- A transformer of 1,600 VA stands in a closed compartment and is lifted out through an opening in the rear panel. This part shuts the opening and lets the heat out.
- Datum: the opening's centre. It is 320 wide and 330 mm high, with corners of radius 15, in 1.5 mm steel sheet.
- Room on the panel: a cable entry 54 mm across at (215, -60), and another 36 mm across at (-210, 100).
- Threads: six M5 self-clinching nuts on the panel's inner face, at x = ±170 and y = -175, 0 and 175.
- The transformer's nearest face is 240 mm behind the panel; fingers must not get near it.
- No lead may have to be undone to take the part off.
- Oil mist; no load. 100 a year.

A flat plate over the opening is enough, laser-cut from 1.52 mm DC01 like the panel that it lies on. It laps the opening by 20 mm all round, which makes it 360 x 370 mm. The nearer cable entry starts 188 mm from the centre, so the edge at 180 passes it.

Six 5.5 mm holes stand in the middle of the side laps, three to a side. M5 screws there hold the long edges flat, and no lead crosses the plate.

For the heat I cut 48 slots of 50 x 8 mm, in 4 columns and 12 rows. They open about 18,500 mm². At 8 mm wide they stop a hand, and a finger ends far short of the transformer, 240 mm away. Lands of 12 mm between the slots keep the sheet stiff.

The model, in CadQuery:

```python
"""Service cover, seen from inside the cabinet.

x = 0 is the cabinet's middle and y = 0 the floor, so the opening's centre lies at SERVICE_AT; z = 0 is the cover's outer face.
"""

import cadquery as cq

THIN = 1.52
CLEAR = {3: 3.4, 4: 4.5, 5: 5.5, 6: 6.6, 8: 9, 10: 11, 12: 13.5}  # clearance holes; a tapped hole is drawn at its thread's diameter
SERVICE_OPENING, SERVICE_AT, SERVICE_LAP = (320, 330), (-145, 460), 20  # the transformer comes out through it, and no lead passes its cover
SERVICE_VENT, SERVICE_VENTS = (50, 8), (62, 20, 4, 12)  # a slot; pitches and counts
SIDES = (-1, 1)

COVER_SCREWS = [(SERVICE_AT[0] + s * (SERVICE_OPENING[0] + SERVICE_LAP) / 2, SERVICE_AT[1] + k * (SERVICE_OPENING[1] + SERVICE_LAP) / 2) for s in SIDES for k in (-1, 0, 1)]

cover = (
    cq.Workplane("XY", origin=(*SERVICE_AT, 0))
    .rect(*(size + 2 * SERVICE_LAP for size in SERVICE_OPENING))
    .extrude(THIN)
    .edges("|Z")
    .fillet(8)
    .faces(">Z")
    .workplane(origin=(*SERVICE_AT, 0))
    .rarray(*SERVICE_VENTS)
    .slot2D(*SERVICE_VENT)
    .cutThruAll()
    .faces(">Z")
    .workplane(origin=(0, 0, 0))
    .pushPoints(COVER_SCREWS)
    .hole(CLEAR[5])
)

result = cover
```
